- Job: turn a toothed rubber track at the bend and at the lower end of a stair climber's track frame, and keep it from running off sideways.
- Datum: wheel centre, on the axle.
- Track: 60 wide, teeth inward and 3.4 high, body 7.6 thick behind them. The tooth tips must run at radius 31, in line with the fixed guides.
- A guide tongue 60 wide reaches in above the belt, close to the wheel.
- Axle: 15 diameter. Two ball bearings 15 × 32 × 9 with their outer faces at ±34; a 20 mm spacer lies between their inner rings.
- Frame plates: inner faces at ±40 at the bend and ±35 at the lower end.
- Load: 3.9 kN steady, 6.3 kN peak; about 40 rpm; water and grit.
- Yearly need: 1,200.

The track sets the drum: 62 mm in diameter and 62 mm wide between flanges, so the 60 mm belt and the guide tongue both have 1 mm a side.

The flanges are 72 mm across and 3 mm thick. They stand 5 mm above the drum, past the 3.4 mm teeth, and bear on 1.6 mm of the solid belt body. A flange only as high as the teeth would let the belt climb over it.

Each end has a 31.98 mm seat, 9 mm deep, which grips the outer ring of a bearing. Between the seats the bore narrows to 27 mm: a 2.5 mm shoulder for each ring and free room round the spacer. At 68 mm overall, the wheel clears the closer plates by 1 mm a side.

The piece is round throughout, so it is turned from a sawn billet. Aluminium 6061-T6 keeps four solid wheels light, and the 15 mm walls over the bearings are stiff.

The part in FreeCAD (millimetres):

```python
"""Track wheel. Idler and bend wheel, with a seat for a 6002 bearing in each end."""

import FreeCAD as App
import Part
from FreeCAD import Vector

TRACK_WIDTH = 60
WHEEL_R, FLANGE_R, WHEEL_HALF = 31, 36, 34
GUIDE_CHANNEL = TRACK_WIDTH + 2
WHEEL_SEAT = 31.98


def half_section(*points):
    """The face to revolve about Z, through (diameter, z) or (diameter, z, chamfer)."""
    corners = []
    for k, point in enumerate(points):
        spot = Vector(point[0] / 2, 0, point[1])
        if len(point) > 2:
            for other in (points[k - 1], points[(k + 1) % len(points)]):
                corners.append(spot + (Vector(other[0] / 2, 0, other[1]) - spot).normalize() * point[2])
        else:
            corners.append(spot)
    return Part.Face(Part.makePolygon(corners + corners[:1]))


half = [(27, WHEEL_HALF - 9), (WHEEL_SEAT, WHEEL_HALF - 9), (WHEEL_SEAT, WHEEL_HALF, 0.5), (2 * FLANGE_R, WHEEL_HALF, 0.5), (2 * FLANGE_R, GUIDE_CHANNEL / 2), (2 * WHEEL_R, GUIDE_CHANNEL / 2)]
wheel = half_section(*half, *[(p[0], -p[1], *p[2:]) for p in half[::-1]]).revolve(Vector(0, 0, 0), Vector(0, 0, 1), 360)

result = wheel
Part.show(result)
```
